A servo opens a drone's load release by drawing a pin. Needed is the arm between the servo and a short link to that pin.

- The pin slides level, 10.5 mm below the servo's axis, with a stroke of 9.5 mm.
- The link is 12 mm between centres and 3 mm thick. It should stay within 3 degrees of level, or it cocks the pin.
- The link turns on a 2.5 mm steel dowel, fixed in the arm.
- Servo output: 15-tooth spline, 5.0 mm over the tips, 4.4 mm at the roots, 1.9 mm long, with an M3 screw in its end.
- Normal pull 21 N; servo 0.4 Nm rated, 1.2 Nm peak if the pin jams.
- A fixed frame lies 6 mm above the axis.
- Exposed to salt water. 1,000 a year.

The link's angle sets the arm's length. With 11 mm and 25.6 degrees to each side, the dowel travels 9.5 mm and stays between 0.5 mm below and 0.6 mm above the pin's line. On a 12 mm link that is under 3 degrees. The normal pull needs 21 x 0.011 = 0.23 Nm, well inside 0.4.

A flat arm can be laser-cut from 5052 sheet, which stands salt water once anodised. I take 2 mm, just more than the 1.9 mm spline, so the screw clamps the arm and not the servo's shaft. The spline is broached, because its teeth are only 0.3 mm high.

The hub is 9 mm across, which leaves 1.5 mm under the frame and 2 mm round the spline. The arm is 6.5 mm wide. If the pin jams shut, the link pulls only 9.7 mm from the servo's axis, and 1.2 Nm puts 124 N on the dowel. Of that, 109 N acts across the arm, and makes about 50 MPa of bending in it at the hub. The dowel's hole is 2.48 mm, reamed for a press fit.

CAD program (CadQuery, mm):

```python
"""Release crank."""

import math

import cadquery as cq

SPLINE_D, SPLINE_ROOT, SPLINE_TEETH = 5, 4.4, 15
SHEET_T = 2
DOWEL_D = 2.5
DOWEL_SEAT = DOWEL_D - 0.02
CRANK_ARM = 11
CRANK_HUB_R = 4.5
CRANK_W = 6.5
SPLINE = [
    (
        (SPLINE_ROOT if k % 2 else SPLINE_D) / 2 * math.cos(k * math.pi / SPLINE_TEETH),
        (SPLINE_ROOT if k % 2 else SPLINE_D) / 2 * math.sin(k * math.pi / SPLINE_TEETH),
    )
    for k in range(2 * SPLINE_TEETH)
]

arm = (
    cq.Workplane("XY")
    .center(0, -CRANK_ARM / 2)
    .slot2D(CRANK_ARM + CRANK_W, CRANK_W, 90)
    .extrude(SHEET_T)
)
spline = cq.Workplane("XY").polyline(SPLINE).close().extrude(SHEET_T)
dowel = cq.Workplane("XY").center(0, -CRANK_ARM).circle(DOWEL_SEAT / 2).extrude(SHEET_T)

crank = (
    cq.Workplane("XY")
    .circle(CRANK_HUB_R)
    .extrude(SHEET_T)
    .union(arm)
    .edges("|Z")
    .edges(cq.selectors.BoxSelector((-CRANK_W, -CRANK_HUB_R, 0), (CRANK_W, -CRANK_HUB_R / 2, SHEET_T)))
    .fillet(3)
    .cut(spline)
    .cut(dowel)
)

result = crank
```
